To keep a 150 g sliding lid from creeping when its microscope stage accelerates, this part rubs on the lid's straight flank with about 2 N. It lies in a rail pocket 26 mm long and 2.2 mm deep, with a flat back 24 mm long that stands 3.0 mm from the flank, and from 2.85 to 3.15 mm as the lid is pushed across; a 17 mm wide window opens the pocket towards the lid. The air is humid and warm, the lid travels 154 mm each way, and 300 are needed a year.

A flat vee does the job in one piece: both tips stand on the pocket's back and the crown reaches through the window. It is laser cut from hard 301 strip, which resists the humid air, and formed with its preload.

The span is 23 mm, inside the 24 mm flat. The strip is 2 mm wide, for the 2.2 mm pocket, and 0.3 mm thick. As a beam loaded in the middle it has 48 x 193,000 x 0.0045 / 23³ = 3.4 N/mm. Formed 0.7 mm higher than it sits, it presses with 2.4 N, and still with 1.9 N when the lid has moved 0.15 mm away. With the lid 0.15 mm nearer it presses with 2.9 N, and the stress peaks at 2.9 x 23 / 4 / 0.03 = 560 MPa, moderate for hard strip.

The legs slope at 13.6°, which brings the crown to 3.0 mm. Its inner radius of 3 mm is ten thicknesses, gentle to form and smooth on the lid.

The part in FreeCAD (millimetres):

```python
"""Drag spring, drawn as it sits; it is formed 0.7 higher, with its crown at 3.7. A flat vee: its tips stand on y = 0, and its crown bears on the lid's flank."""

import math
import FreeCAD as App
import Part
from FreeCAD import Vector

DRAG_SPAN, DRAG_ANGLE, DRAG_W, DRAG_T, DRAG_R = 23, 13.6, 2, 0.3, 3

slope = math.radians(DRAG_ANGLE)
tip, apex = Vector(DRAG_SPAN / 2, 0, 0), Vector(0, DRAG_SPAN / 2 * math.tan(slope), 0)
right = Vector(math.sin(slope), math.cos(slope), 0)
left = Vector(-right.x, right.y, 0)
outer_tip = tip + right * DRAG_T

# Both bends of the crown share one centre
centre = apex - Vector(0, DRAG_R / math.cos(slope), 0)
inner_left, inner_right = centre + left * DRAG_R, centre + right * DRAG_R
outer_left, outer_right = centre + left * (DRAG_R + DRAG_T), centre + right * (DRAG_R + DRAG_T)
inner_top = centre + Vector(0, DRAG_R, 0)
outer_top = centre + Vector(0, DRAG_R + DRAG_T, 0)

side = Part.Wire([
    Part.makeLine(tip, outer_tip),
    Part.makeLine(outer_tip, outer_right),
    Part.Arc(outer_right, outer_top, outer_left).toShape(),
    Part.makeLine(outer_left, Vector(-outer_tip.x, outer_tip.y, 0)),
    Part.makeLine(Vector(-outer_tip.x, outer_tip.y, 0), -tip),
    Part.makeLine(-tip, inner_left),
    Part.Arc(inner_left, inner_top, inner_right).toShape(),
    Part.makeLine(inner_right, tip),
])
spring = Part.Face(side).extrude(Vector(0, 0, DRAG_W))

result = spring
Part.show(result)
```
